- Hinge pin in the linkage that closes a circuit breaker's contacts. Eight in each breaker, 4,800 a year.
- Datum: middle plane of the joint.
- Two outer links, each 5 mm thick, lie from 12 to 17 mm on either side. Between them are twin crank plates, from 5.5 to 11.5 mm on either side; some joints have a 22.7 mm sleeve there instead. In one joint the drive bar, 10 mm thick, lies in the middle between the crank plates.
- All holes are reamed to 10 mm, except the drive bar's, which has a pressed-in bush of 10 mm bore.
- Fixed plates stand 22.5 mm from the middle on both sides.
- Load: 2.1 kN across the pin, shared by both sides.
- The joint swings up to 56° each way, 10,000 times, greased, at −40 to +40 °C.
- The pin goes in from one side and must come out for service.

Wear decides the material, since the stress is low. Half the load, 1,050 N, acts 6 mm from crank plate to link. That bends the pin with 6.3 N m, or 65 MPa on a 9.95 mm section. The pin is turned from 42CrMo4, then nitrided and ground, so that it has a hard, smooth surface for 10,000 swings.

The shank is 9.95 mm, a running fit in the reamed holes. A head of 14 × 2 mm stops it on one side, and an E-clip in an 8 mm groove holds it on the other. The groove starts 34.2 mm from the head, which leaves the 34 mm stack 0.2 mm of play. It lies outside the links, where the pin isn't bent.

With 3.5 mm beyond the links at the clip's end, the pin stays 2 mm clear of the fixed plate.

CAD program (OpenSCAD, mm):

```openscad
// Link pin. z = 0 is the underside of its head, 17 mm from the joint's middle plane.

$fn = 96;

RUN = 0.05;
END_PLAY = 0.2;
EDGE = 0.5;
PIN_D = 10;
PIN_HEAD = 2;
BAR_T = 10;
LEVER_T = 6;
LINK_T = 5;
LEVER_Y = BAR_T / 2 + 0.5 + LEVER_T;  // outer faces of the twin plates
LINK_Y = LEVER_Y + 0.5 + LINK_T;
CLIP_GROOVE = 8;  // groove diameter for the clip of a 10 mm shaft
CLIP_T = 1;       // clip thickness

grip = 2 * LINK_Y;
head_r = PIN_D / 2 + 2;
shaft_r = (PIN_D - RUN) / 2;
groove_r = CLIP_GROOVE / 2;
groove_start = grip + END_PLAY;
groove_end = groove_start + CLIP_T + RUN;
pin_end = grip + 3.5;

// Half of the pin, as [radius, z]; both ends are chamfered.
module pin_section() {
    polygon([
        [0, -PIN_HEAD],
        [head_r - EDGE, -PIN_HEAD],
        [head_r, -PIN_HEAD + EDGE],
        [head_r, 0],
        [shaft_r, 0],
        [shaft_r, groove_start],
        [groove_r, groove_start],
        [groove_r, groove_end],
        [shaft_r, groove_end],
        [shaft_r, pin_end - EDGE],
        [shaft_r - EDGE, pin_end],
        [0, pin_end]
    ]);
}

module pin() {
    rotate_extrude() pin_section();
}

pin();
```
